- It catches a robot's loaded lower arm at the forward end of its swing, through a rubber-like buffer.
- Datum: the seat on the turret at height 0, with y toward the buffer.
- Seat: machined cast iron, x = ±30, y = −43 to 19.
- Screws: two M12 threads in the seat, at x = ±14, y = 0. Round each, a recess of 21 mm, 10 mm deep, takes half of a spring pin 20 mm long.
- Buffer: 50 mm in diameter, 50 mm long, with an M10 stud of 16 mm. Its back must lie at y = 18.
- The arm's lug meets the buffer squarely and covers heights 20 to 56.
- The arm never comes over the block. Leaning fully back, it passes about 40 mm beside the face at x = 29.
- Push along −y: 55 kN from the drive and gravity, about 150 kN in a crash (estimate).
- 120 pieces a year.

The blow lands about 37 mm above the seat and tries to tip the block backward. With a plain block ending 18 mm behind its screws, 150 kN would ask 150 x 37 / (2 x 18) = 154 kN of each M12. A class 12.9 screw breaks near 103 kN. A heel that ends 42 mm behind them cuts this to 66 kN.

The heel is 26 mm high. The arm passes beside it and sets no limit, but this height is enough in a strong steel. If its edge takes the whole reaction of 132 kN, its root sees 132,000 x 24 / 6,535 = 485 MPa. That rules out plain structural steel, so the block is milled from quenched and tempered 42CrMo4 bar.

The front is 58 mm wide and 60 mm high. The M10 thread sits 35 mm up, which places the buffer from 10 to 60 mm, behind the whole lug. Recesses of 21 mm round the screws' lower ends take spring pins for the shear. The screw heads are sunk 12 mm.

The part in OpenSCAD (millimetres):

```openscad
// Shoulder stop. Its heel keeps it from tipping backward

$fn = 96;
eps = 0.01;

PITCH = 1.5;       // M10
CORE_DRILL = 8.5;  // M10
CLEARANCE = 13.5;  // M12
HEAD_SEAT = 19;    // M12
DRILL_POINT = 140;
STOP_BLOCK = [58, 36, 60];
STOP_SCREWS = [[-14, 0], [14, 0]];
SHEAR_SLEEVE = [13, 21, 20];  // ISO 8752 spring pin round each screw of a stop, half in the block and half in the casting
BUFFER_STUD = 16;
BUFFER_THREAD = 10;
BUFFER_FROM_END = 25;  // of its block
HEEL_L = 42;
HEEL_H = 26;
SCREW_SUNK = 12;

// A tapped hole down from z = 0, with its drill point.
module tapped(thread, depth) {
    drill_depth = depth + 3 * PITCH;
    rotate_extrude()
        polygon([
            [0, eps],
            [thread / 2, eps],
            [thread / 2, -depth],
            [CORE_DRILL / 2, -depth],
            [CORE_DRILL / 2, -drill_depth],
            [0, -drill_depth - CORE_DRILL / 2 / tan(DRILL_POINT / 2)]
        ]);
}

// A through hole for a screw, with a seat for its head in the top.
module screw_hole() {
    translate([0, 0, -eps])
        cylinder(d = CLEARANCE, h = STOP_BLOCK[2] + 2 * eps);
    translate([0, 0, STOP_BLOCK[2] - SCREW_SUNK])
        cylinder(d = HEAD_SEAT, h = SCREW_SUNK + eps);
}

// In a stop's underside, round its screw holes.
module sleeve_seat() {
    depth = SHEAR_SLEEVE[2] / 2 + 1;
    translate([0, 0, -eps])
        cylinder(d = SHEAR_SLEEVE[1], h = depth + eps);
}

// A block's footprint, which ends so far behind its screws.
module stop_outline(back = STOP_BLOCK[1] / 2, corner = 3) {
    offset(r = corner) offset(delta = -corner)
        translate([-STOP_BLOCK[0] / 2, -back])
            square([STOP_BLOCK[0], back + STOP_BLOCK[1] / 2]);
}

difference() {
    linear_extrude(STOP_BLOCK[2])
        stop_outline(HEEL_L);

    // Above the heel
    translate([-STOP_BLOCK[0], -HEEL_L - 1, HEEL_H])
        cube([2 * STOP_BLOCK[0], HEEL_L + 1 - STOP_BLOCK[1] / 2, STOP_BLOCK[2] - HEEL_H + eps]);

    for (spot = STOP_SCREWS)
        translate(spot) {
            screw_hole();
            sleeve_seat();
        }

    // Buffer stud
    translate([0, STOP_BLOCK[1] / 2, STOP_BLOCK[2] - BUFFER_FROM_END])
        rotate([-90, 0, 0])
            tapped(BUFFER_THREAD, BUFFER_STUD + 3);
}
```
